- Upright panel at the front of a small rover. It holds a range sensor that looks forward.
- Datum: middle of the lower edge, x across, y up.
- It stands between two plates 28 mm apart.
- At each side is a hexagonal standoff, 4.7 across flats, centred at x ±63, with a flat towards the panel.
- A clip on each standoff, 8 mm thick with its underside at y 9.5, has a fork 6.4 mm wide, open from x 52 to 56.8, that takes the panel and the sheet behind it. The panel must lock to it.
- A 1 mm sheet will be cemented behind.
- Sensor: 45 x 20 mm, centred at y 11.9. Its pins and 2.5 mm square plugs point backward at y 20.4.
- Two pads grip the sensor's ends, each by an M3 screw 3.2 mm outside the edge, with a nut 5.5 across flats and 2.4 high.
- Load: 14 N while the rover pushes against a post. 500 a year.

The panel is laser-cut from 5 mm clear acrylic, 120.6 x 27.6 mm. That leaves 0.4 mm in height and 0.35 mm to each standoff.

A notch 8.4 mm high in each end reaches in to x 56.6. The clip's solid part fills it while the fork grips the panel further in, so the two lock like a cross-lap and no screw is needed.

Two slots, 3.3 mm wide, run from x −35 to 35. The lower, at y 8.6, takes the pads' screws at x ±25.7. The upper, at y 20.4, lets the sensor's plugs pass through to the back.

The router mills nut tracks 5.8 wide and 2.6 deep behind both slots, which leaves 2.4 mm in front of a nut. Each slot ends in a hexagon, so nuts can be added after the back sheet is on. Panel and back sheet are annealed before they are joined, as solvent cement crazes laser-cut edges that are still under stress.

CAD program (build123d, mm):

```python
"""Front panel."""

from math import atan2, degrees, hypot
from build123d import *

THICK = 6
STANDOFF_L = 28
SLOT_W = 3.3
TRACK_W, TRACK_DEPTH, TRACK_R, NUT_ENTRY_AF = 5.8, 2.6, 1.6, 5.8  # an M3 nut slides under each slot
KNEE_R, FLOOR_T = 3.3, 1  # room for the nut's corners in a bend; the sheet that closes the tracks
SLOTTED_T = THICK - FLOOR_T
PANEL_W, PANEL_H = 120.6, STANDOFF_L - 0.4
PANEL_SLOT_X, PANEL_SLOTS = 35, (8.6, 20.4)
CLIP_T = 8
CLIP_Z = 9.5
CLIP_LAP_X = 56.6
LAP_PLAY = 0.4
SIDES = (1, -1)
FRONT_SLOTS = [((-PANEL_SLOT_X, y), (PANEL_SLOT_X, y)) for y in PANEL_SLOTS]


def between(a, b):
    """The place midway between two points, its x axis from the first to the second."""
    return Location(((a[0] + b[0]) / 2, (a[1] + b[1]) / 2), degrees(atan2(b[1] - a[1], b[0] - a[0])))


def span(a, b):
    return hypot(b[0] - a[0], b[1] - a[1])


def screw_slots(slots, branches=()):
    """Through slots: the lower for the pads' screws, the upper for the sensor's plugs."""
    with BuildSketch() as cuts:
        for path in [*slots, *branches]:
            for a, b in zip(path, path[1:]):
                with Locations(between(a, b)):
                    SlotCenterToCenter(span(a, b), SLOT_W)
    return cuts.sketch


def nut_entries(slots):
    """Each straight slot ends in a hexagon, through which a nut drops onto the track's floor."""
    with BuildSketch() as entries:
        with Locations([between(a, b) * Pos(span(a, b) / 2, 0) for a, b in slots]):
            RegularPolygon(NUT_ENTRY_AF / 2, 6, major_radius=False)
    return entries.sketch


def nut_tracks(slots, branches=()):
    """The wider tracks under the slots, which keep the nuts from turning."""
    with BuildSketch() as tracks:
        for a, b in slots:
            with Locations(between(a, b)):
                RectangleRounded(span(a, b) + TRACK_W + 2, TRACK_W, TRACK_R)
        for start, knee, end in branches:
            with Locations(start):
                RectangleRounded(TRACK_W, TRACK_W, TRACK_R)
            for a, b in ((start, knee), (knee, end)):
                with Locations(between(a, b)):
                    SlotCenterToCenter(span(a, b), TRACK_W)
            with Locations(knee):
                Circle(KNEE_R)
    return tracks.sketch


def panel_outline():
    with BuildSketch() as outline:
        Rectangle(PANEL_W, PANEL_H, align=(Align.CENTER, Align.MIN))
        with Locations([(s * PANEL_W / 2, CLIP_Z + (CLIP_T + LAP_PLAY) / 2) for s in SIDES]):
            Rectangle(PANEL_W - 2 * CLIP_LAP_X, CLIP_T + LAP_PLAY, mode=Mode.SUBTRACT)  # cross-lap for the clip
        add(screw_slots(FRONT_SLOTS), mode=Mode.SUBTRACT)
    return outline.sketch


def panel_blank():
    with BuildSketch() as blank:
        add(panel_outline())
        add(nut_entries(FRONT_SLOTS), mode=Mode.SUBTRACT)
    return blank.sketch


with BuildPart() as panel:
    extrude(panel_blank(), SLOTTED_T)
    extrude(nut_tracks(FRONT_SLOTS), TRACK_DEPTH, mode=Mode.SUBTRACT)

result = panel.part
```
